This body stands on the bench, holds a laboratory burner's tube upright and brings LPG from a hose to the jet. Heights are from the bench.

- Tube: M12.5 x 0.75, its end standing at 32.5 mm. A loose ring, 14.2 mm outside, rests on the body at 39.5 mm.
- Jet: M5 x 0.5 stem on the tube's axis, reaching down to 27 mm and fed at its end. Its 7.4 mm washer seals at 32.5 mm.
- Hose: rubber, 8 or 7 mm bore, pushed on with up to 50 N. A 3 N sideways pull must not tip the burner.
- Label: 29 x 14 x 0.5 mm, edges safe from wiping.
- The parts above weigh 42 g, centred 106 mm up. The whole burner: at most 350 g, within 120 x 120 mm.
- Users must be able to lift it while the tube is hot.
- Gas-tight at 150 mbar; wiped with ethanol.
- 20,000 a year.

Weight low down and a wide stance resist the hose. Zinc gives the weight, and die casting forms hose ribs, boss and finger loop in one piece at 20,000 a year.

- Four outriggers span 108 mm, so the tipping edge is 54 mm from the axis.
- The pyramid is hollow with 3 mm walls; solid it would pass 500 g.
- The hose tail lies only 27.5 mm up. Its three 8.8 mm ribs stretch 8 mm hose by a tenth.
- The notch beneath lets the lower die form the tail's underside.
- The tail is cored 4.8 mm wide for 16 mm, then drilled 3 mm, dipping 3 degrees to reach the well under the jet.
- Boss and inlet block are cored from below, leaving a post round the jet's thread and a 6.4 mm rib round the passage.
- The loop's window is 18 mm across flats, for a finger.
- A panel 0.5 mm deep takes the label, with 0.3 mm round it.

The part in FreeCAD (millimetres):

```python
"""Base."""

import FreeCAD as App
import Part
from FreeCAD import Vector
from math import atan2, cos, degrees, radians, sin, sqrt, tan

FOOTPRINT = 108
DRAFT, EDGE_R, ROOT_R = 1, 1.2, 0.8
LEAN = tan(radians(DRAFT))
FOOT_W, FOOT_H, FOOT_BLEND = 11, 7, 5
SKIRT, EAVES = 78, 81  # the slopes reach the feet's level at EAVES
DECK, DECK_Z, HIP_R = 28, 21, 3
SLOPE = degrees(atan2(DECK_Z - FOOT_H, (EAVES - DECK) / 2))
NOTCH_X, NOTCH_BACK, NOTCH_MOUTH, NOTCH_R = -15, 26, 33, 2
BOSS_D, BOSS_Z = 18.5, 39.5
WALL, CORE_DRAFT = 3, 3  # hollow underside
POCKET_D, POCKET_W, POCKET_X, POCKET_Z = 15.5, 12.5, -12.2, 29  # boss and inlet block are cored from below
POST_D, POST_Z, KEEL_W, KEEL_Z = 8.5, 21, 6.4, 23  # what stays in that pocket, round the well and the gas passage
LOOP_AT, LOOP_W, LOOP_T, LOOP_Z, LOOP_BEVEL = 49.5, 31, 6, 38.5, 9.5
WINDOW_SIDE, WINDOW_Z, WINDOW_R = 10.5, 23.5, 2
LOOP = App.Placement(Vector(LOOP_AT / sqrt(2), LOOP_AT / sqrt(2), 0), App.Rotation(Vector(0, 0, 1), 45))
LABEL_W, LABEL_H, LABEL_R, LABEL_T, LABEL_GAP, LABEL_DOWN = 29, 14, 2, 0.5, 0.3, 14
PANEL_BEVEL = 35  # lets the panel leave the die
PANEL = App.Placement(Vector(0, -DECK / 2, DECK_Z), App.Rotation(Vector(1, 0, 0), SLOPE)) * App.Placement(Vector(0, -LABEL_DOWN, -LABEL_T), App.Rotation())
INLET_Z, INLET_BLOCK = 27.5, 13.5
BARB_TIP, BARB_D, TIP_BREAK = -44.5, 8.3, 0.5
RIBS, RIB_PITCH, RIB_D, RIB_ROOT, RIB_LAND = 3, 4, 8.8, 7.8, 0.4
MOUTH_D, MOUTH_L = 4.8, 16  # cored
PASSAGE_D, PASSAGE_DIP = 3, 3  # drilled on from there, sloping down to pass under the jet's thread
DIE_RIB_W, DIE_NOSE_W = 18, 10  # the lower die rises this wide under the barb; its nose leaves a shallow flute
INLET = Vector(BARB_TIP, 0, INLET_Z)
PASSAGE = INLET + Vector(MOUTH_L, 0, 0)
PASSAGE_L = -PASSAGE.x
TUBE_D = 12.5
SEAT_DEPTH = 7
RELIEF_D, RELIEF_L = 12.7, 1.3
SEAT_Z = BOSS_Z - SEAT_DEPTH
SEAL_T = 1
STEM_D = 5
JET_PITCH = 0.5
STEM_L = 6.5
JET_Z = SEAT_Z + SEAL_T
TAP_Z = JET_Z - STEM_L - 4 * JET_PITCH
WELL_D, WELL_Z = STEM_D - JET_PITCH, TAP_Z - 2 * JET_PITCH
DRILL_ANGLE = 140
POINT = tan(radians(90 - DRILL_ANGLE / 2)) / 2  # length of a drill's point, for each mm of its diameter


def ring(points):
    """A closed polygon."""
    points = [Vector(*p) for p in points]
    return Part.makePolygon(points + points[:1])


def sewn(faces):
    """The solid that the faces enclose."""
    skin = Part.makeCompound(faces)
    skin.sewShape()
    return Part.Solid(skin.Shells[0])


def frustum(low, high):
    """A body with flat sides between two polygons whose sides are parallel."""
    corners = zip(low, low[1:] + low[:1], high[1:] + high[:1], high)
    return sewn([Part.Face(ring(points)) for points in [low, high, *corners]])


def middle(edge):
    """The point halfway along an edge."""
    return edge.valueAt((edge.FirstParameter + edge.LastParameter) / 2)


def meeting(solid, *bodies):
    """The edges of a solid where the surfaces of the bodies it was made from meet."""
    skins = [b.Shells[0] for b in bodies]
    return [e for e in solid.Edges if all(s.distToShape(Part.Vertex(middle(e)))[0] < 0.005 for s in skins)]


def on_arc(arc, angle, inset=0, z=0):
    """A point of an arc, moved in from the outline."""
    x, y, r = arc[:3]
    return Vector(x + (r - inset) * cos(radians(angle)), y + (r - inset) * sin(radians(angle)), z)


def drafted(arcs, height, draft):
    """A body with drafted walls on an outline of arcs joined by tangent lines.

    Each arc is (x, y, radius, start, end), the angles being those of the outward normal;
    the radius of a hollow corner is negative.
    """
    inset = height * tan(radians(draft))
    faces, floor, ceiling = [], [], []
    for arc, following in zip(arcs, arcs[1:] + arcs[:1]):
        x, y, _, start, end = arc
        low, high = [
            [on_arc(arc, a, i, z) for a in (start, (start + end) / 2, end)] + [on_arc(following, following[3], i, z)]
            for i, z in ((0, 0), (inset, height))
        ]
        axis = Vector(0, 0, 1 if end > start else -1)
        faces.append(Part.makeLine(low[0], high[0]).revolve(Vector(x, y, 0), axis, abs(end - start)))
        floor.append(Part.Arc(*low[:3]).toShape())
        ceiling.append(Part.Arc(*high[:3]).toShape())
        if low[2].distanceToPoint(low[3]) > 1e-6:
            faces.append(Part.Face(ring([low[2], low[3], high[3], high[2]])))
            floor.append(Part.makeLine(low[2], low[3]))
            ceiling.append(Part.makeLine(high[2], high[3]))
    return sewn(faces + [Part.Face(Part.Wire(floor)), Part.Face(Part.Wire(ceiling))])


def outline(inset=0):
    """The base seen from above: square, outriggers and the notch under the inlet."""
    back, mouth = NOTCH_BACK / 2 + inset, NOTCH_MOUTH / 2 + inset
    foot, half, side = (FOOTPRINT - FOOT_W) / 2, FOOT_W / 2 - inset, SKIRT / 2 - inset
    blend = FOOT_BLEND + inset
    out = side + blend
    along = out - (half + blend) * sqrt(2)
    arcs = []
    for turn in (0, 90, 180, 270):
        c, s = cos(radians(turn)), sin(radians(turn))
        for x, y, r, start, end in (
            (foot, -foot, half, -135, 45),
            (out, -along, -blend, 45, 0),
            (out, along, -blend, 0, -45),
        ):
            arcs.append((x * c - y * s, x * s + y * c, r, start + turn, end + turn))
    # the notch opens in the side at -x
    end_x = NOTCH_X + inset
    slant = atan2(mouth - back, SKIRT / 2 + end_x)
    (mx, my), (bx, by) = [
        (x + r, back + (end_x - x - r) * tan(slant) + r / cos(slant))
        for x, r in ((-side, NOTCH_R), (end_x, -NOTCH_R))
    ]
    slant = degrees(slant)
    arcs[8:8] = [
        (mx, my, NOTCH_R, 180, 270 - slant),
        (bx, by, -NOTCH_R, 270 - slant, 180),
        (bx, -by, -NOTCH_R, 180, 90 + slant),
        (mx, -my, NOTCH_R, 90 + slant, 180),
    ]
    return arcs


def roof(sink=0):
    """The pyramid with its flat deck, on a slab as high as the feet."""
    level = FOOT_H - sink
    eaves, deck = [
        [(-a, -a, z), (a, -a, z), (a, a, z), (-a, a, z)]
        for a, z in ((EAVES / 2, level), (DECK / 2, level + DECK_Z - FOOT_H))
    ]
    slab = Part.makeBox(2 * FOOTPRINT, 2 * FOOTPRINT, 2 * FOOT_H, Vector(-FOOTPRINT, -FOOTPRINT, level - 2 * FOOT_H))
    solid = frustum(eaves, deck).fuse(slab).removeSplitter()
    solid = solid.makeFillet(HIP_R, [e for e in solid.Edges if middle(e).z > level + 0.1])
    return solid.makeFillet(HIP_R, [e for e in solid.Edges if abs(middle(e).z - level) < 0.1 and middle(e).Length < EAVES])


def trimmed(top, plan, draft, radius):
    """What lies of a body inside the drafted walls of a plan, rounded where the walls meet its top."""
    walls = drafted(plan, top.BoundBox.ZMax + 1, draft)
    solid = walls.common(top).removeSplitter()
    return solid.makeFillet(radius, meeting(solid, walls, top))


def boss():
    """The upright boss with the round-topped inlet block at its side."""
    foot, half = DECK_Z - WALL, INLET_BLOCK / 2
    spread = half + (INLET_Z - foot) * LEAN
    height = BOSS_Z - foot
    upright = Part.makeCone(BOSS_D / 2, BOSS_D / 2 - height * LEAN, height, Vector(0, 0, foot))
    upright = upright.makeFillet(EDGE_R, [e for e in upright.Edges if e.BoundBox.ZMin > BOSS_Z - 0.1])
    left, right = Vector(0, -half, INLET_Z), Vector(0, half, INLET_Z)
    crown = Vector(0, 0, INLET_Z - half * LEAN + half / cos(radians(DRAFT)))
    sides = Part.makePolygon([left, Vector(0, -spread, foot), Vector(0, spread, foot), right])
    profile = Part.Wire(sides.Edges + [Part.Arc(right, crown, left).toShape()])
    block = Part.Face(profile).extrude(Vector(NOTCH_X - EDGE_R, 0, 0))
    solid = upright.fuse(block).removeSplitter()
    return solid.makeFillet(ROOT_R / 2, [e for e in meeting(solid, upright, block) if middle(e).z > DECK_Z])


def loop():
    """The finger loop, before its window is cut."""
    half, top = LOOP_W / 2, LOOP_W / 2 - LOOP_Z * LEAN
    bevel_x, bevel_z = top + LOOP_BEVEL * sin(radians(DRAFT)), LOOP_Z - LOOP_BEVEL * cos(radians(DRAFT))
    face = [(half, 0), (bevel_x, bevel_z), (top - LOOP_BEVEL, LOOP_Z)]
    face += [(-x, z) for x, z in face[::-1]]
    solid = Part.Face(ring([(x, -LOOP_T, z) for x, z in face])).extrude(Vector(0, 2 * LOOP_T, 0))
    foot, tip = LOOP_T / 2, LOOP_T / 2 - (LOOP_Z + 1) * LEAN
    end = [(-foot, 0), (foot, 0), (tip, LOOP_Z + 1), (-tip, LOOP_Z + 1)]
    solid = solid.common(Part.Face(ring([(-LOOP_W, y, z) for y, z in end])).extrude(Vector(2 * LOOP_W, 0, 0)))
    solid = solid.makeFillet(EDGE_R, [e for e in solid.Edges if middle(e).z > FOOT_H])
    solid = solid.cut(Part.makeBox(2 * LOOP_W, 2 * LOOP_W, FOOT_H, Vector(-LOOP_W, -LOOP_W, -1)))
    return solid.transformed(LOOP.toMatrix())


def hollow():
    """The room under the base."""
    sink = WALL / cos(radians(SLOPE))
    room = trimmed(roof(sink), outline(WALL), CORE_DRAFT, ROOT_R)
    lean = tan(radians(2 * DRAFT))
    trace = 0.01  # all but sharp where the round meets the straight sides; the draft opens it upwards
    x, y = POCKET_X + NOTCH_R, POCKET_W / 2 - NOTCH_R
    join_y = POCKET_W / 2 + trace
    join_x = -sqrt((POCKET_D / 2 + trace) ** 2 - join_y ** 2)
    angle = degrees(atan2(join_y, join_x))
    pocket = drafted([
        (0, 0, POCKET_D / 2, -angle, angle),
        (join_x, join_y, -trace, angle, 90),
        (x, y, NOTCH_R, 90, 180),
        (x, -y, NOTCH_R, 180, 270),
        (join_x, -join_y, -trace, 270, 360 - angle),
    ], POCKET_Z, 2 * DRAFT)
    solid = room.fuse(pocket).removeSplitter()
    height = POCKET_Z - POST_Z
    solid = solid.cut(Part.makeCone(POST_D / 2, POST_D / 2 + height * lean, height, Vector(0, 0, POST_Z)))
    keel = []
    for z in (KEEL_Z, POCKET_Z):
        grow = (z - KEEL_Z) * lean
        w = KEEL_W / 2 + grow
        keel.append([(POCKET_X - grow, -w, z), (grow, -w, z), (grow, w, z), (POCKET_X - grow, w, z)])
    solid = solid.cut(frustum(*keel)).removeSplitter()
    return solid.makeFillet(ROOT_R / 2, [e for e in solid.Edges if e.BoundBox.ZMin > POCKET_Z - 0.1])


def die_rib():
    """What the lower die takes up in the notch: a broad rib with a bevelled nose, as high as the barb's axis."""
    wall, nose, flank = NOTCH_X + INLET_Z * LEAN, DIE_NOSE_W / 2, DIE_RIB_W / 2
    sections = []
    for z in (0, INLET_Z):
        grow, front = (INLET_Z - z) * tan(radians(CORE_DRAFT)), (INLET_Z - z) * LEAN
        side = [
            (-FOOTPRINT, flank + grow),
            (wall + nose - flank + grow * (sqrt(2) - 1), flank + grow),
            (wall + front, nose + grow * sqrt(2) - front),
        ]
        sections.append([(x, -y, z) for x, y in side] + [(x, y, z) for x, y in side[::-1]])
    return frustum(*sections)


def turned(points):
    """A body turned about the inlet's axis, from distances along it and radii."""
    profile = ring([(BARB_TIP + x, r, INLET_Z) for x, r in points])
    return Part.Face(profile).revolve(INLET, Vector(1, 0, 0), 360)


def mouth():
    """The cored end of the inlet; its point centres the drill."""
    end = MOUTH_D - 2 * MOUTH_L * LEAN
    return turned([(0, 0), (MOUTH_L + end / 2, 0), (MOUTH_L, end / 2), (0, MOUTH_D / 2)])


def make_casting():
    """The base as it leaves the die, but for the holes in its boss."""
    pyramid, upright = roof(), boss()
    top = pyramid.fuse(upright).removeSplitter()
    top = top.makeFillet(ROOT_R, meeting(top, pyramid, upright))
    ribs = [(k * RIB_PITCH + x, d / 2) for k in range(1, RIBS + 1) for x, d in ((-RIB_LAND, RIB_D), (0, RIB_D), (RIB_LAND, RIB_ROOT))]
    reach = NOTCH_X + WALL - BARB_TIP
    body = trimmed(top, outline(), DRAFT, EDGE_R)
    # finger loop and its six-sided window
    handle = loop()
    base = body.fuse(handle).removeSplitter()
    base = base.makeFillet(EDGE_R, meeting(base, body, handle))
    corners = [(WINDOW_SIDE * cos(radians(a)), -LOOP_T / 2, WINDOW_Z + WINDOW_SIDE * sin(radians(a))) for a in range(0, 360, 60)]
    window = Part.Face(ring(corners)).extrude(Vector(0, LOOP_T, 0))
    window = window.makeFillet(WINDOW_R, [e for e in window.Edges if abs(e.Length - LOOP_T) < 0.01])
    window = window.transformed(LOOP.toMatrix())
    whole = base
    base = whole.cut(window)
    base = base.makeFillet(ROOT_R, meeting(base, whole, window))
    # hose tail and its mouth
    base = base.cut(die_rib())
    tail = turned([(0, 0), (reach, 0), (reach, BARB_D / 2), ((RIBS + 1) * RIB_PITCH, BARB_D / 2), *ribs[::-1],
                   (TIP_BREAK, RIB_ROOT / 2), (0, RIB_ROOT / 2 - TIP_BREAK)])
    base = base.fuse(tail).removeSplitter()
    base = base.cut(mouth())
    # label panel and underside
    r = LABEL_R + LABEL_GAP
    x, y = LABEL_W / 2 + LABEL_GAP - r, LABEL_H / 2 + LABEL_GAP - r
    panel = drafted([(x, -y, r, -90, 0), (x, y, r, 0, 90), (-x, y, r, 90, 180), (-x, -y, r, 180, 270)], 2 * LABEL_T, -PANEL_BEVEL)
    base = base.cut(panel.transformed(PANEL.toMatrix()))
    return base.cut(hollow()).removeSplitter()


relief = SEAT_Z + RELIEF_L
base = make_casting()
# blind well, the jet's thread, and the tube's socket with its relief
bore = [(0, WELL_Z - POINT * WELL_D), (WELL_D / 2, WELL_Z), (WELL_D / 2, TAP_Z), (STEM_D / 2, TAP_Z), (STEM_D / 2, SEAT_Z), (RELIEF_D / 2, SEAT_Z),
        (RELIEF_D / 2, relief), (TUBE_D / 2, relief), (TUBE_D / 2, BOSS_Z), (0, BOSS_Z)]
base = base.cut(Part.Face(ring([(x, 0, z) for x, z in bore])).revolve(Vector(0, 0, 0), Vector(0, 0, 1), 360))
dip = radians(PASSAGE_DIP)
base = base.cut(Part.makeCylinder(PASSAGE_D / 2, PASSAGE_L, PASSAGE, Vector(cos(dip), 0, -sin(dip))))

result = base.removeSplitter()
Part.show(result)
```
